At each rear corner of a mobile robot's base, a pillar carries the top plate on the rear caster bar.

- Lower neighbour: a steel bar 8 mm thick, with a 9 mm hole on the pillar's axis.
- Upper neighbour: a steel plate 3 mm thick, also with a 9 mm hole on the axis. Its underside is 207 mm above the bar's top.
- The lower joint is reached only from below, through a 20 mm hole in the floor; the upper one from above.
- Both joints are tightened to 15 N m, and the pillar must be held from turning meanwhile.
- Load: up to 1.25 kN along the axis when somebody sits on the corner.
- Quantity: 600 a year, for indoor use.

Tightening decides this part more than load does. Hexagon bar, 19 mm across flats, gives a standard spanner a grip anywhere along the pillar, with no flats to mill. Over its threaded ends the section is about 262 mm², so 1.25 kN makes only 5 MPa. Aluminium 6061-T6 is ample, and it machines quickly.

The bar is sawn and faced to 207 mm, the distance between its neighbours. Both ends are tapped M8 to suit the 9 mm holes. The thread is 20 mm deep, two and a half diameters, for a strong hold in aluminium; the drill goes to 26 mm to give the tap room.

The corners are chamfered 1.6 mm at each end, which leaves a round seating face of about 18.7 mm. Both ends are alike, so the post can't be fitted upside down.

CAD program (OpenSCAD, mm):

```openscad
// Rear post.

$fn = 96;

PLATE = 3;
BAR = 8;
THREAD = 8;
PITCH = 1.25;
FLOOR_Z = 47;  // undersides of floor plate and top plate
TOP_Z = 290;
FLOOR_TOP = FLOOR_Z + PLATE;
BEAM_H = 25;
BAR_Z = FLOOR_TOP + BEAM_H;
BAR_TOP = BAR_Z + BAR;
POST_AF = 19;  // hexagon bar for a 19 mm spanner; 15 N m
POST_EDGE = 1.6;
POST_THREAD = 20;
POST_DRILL = 26;
POST_CORNERS = POST_AF / cos(30);
REAR_POST_L = TOP_Z - BAR_TOP;
eps = 0.01;

// A blind hole up from z = 0 that ends in the cone of a 140 degree drill.
module drilling(d, depth) {
    tip = d / 2 * tan(20);
    rotate_extrude()
        polygon([[0, -eps], [d / 2, -eps], [d / 2, depth], [0, depth + tip]]);
}

// A blind tapped hole: the thread at its major diameter, the core drilled deeper.
module tapping(size, pitch, thread, drill) {
    drilling(size - pitch, drill);
    translate([0, 0, -eps])
        cylinder(d = size, h = thread + eps);
}

function pin_profile(d, length, edge = 0.5) = [
    [d / 2 - edge, 0],
    [d / 2, edge],
    [d / 2, length - edge],
    [d / 2 - edge, length]
];

module post(length) {
    difference() {
        intersection() {
            cylinder(d = POST_CORNERS, h = length, $fn = 6);
            rotate_extrude()
                polygon(concat(
                    [[0, 0]],
                    pin_profile(POST_CORNERS + 2, length, POST_EDGE + 1),
                    [[0, length]]
                ));
        }
        tapping(THREAD, PITCH, POST_THREAD, POST_DRILL);
        translate([0, 0, length])
            mirror([0, 0, 1])
                tapping(THREAD, PITCH, POST_THREAD, POST_DRILL);
    }
}

post(REAR_POST_L);
```
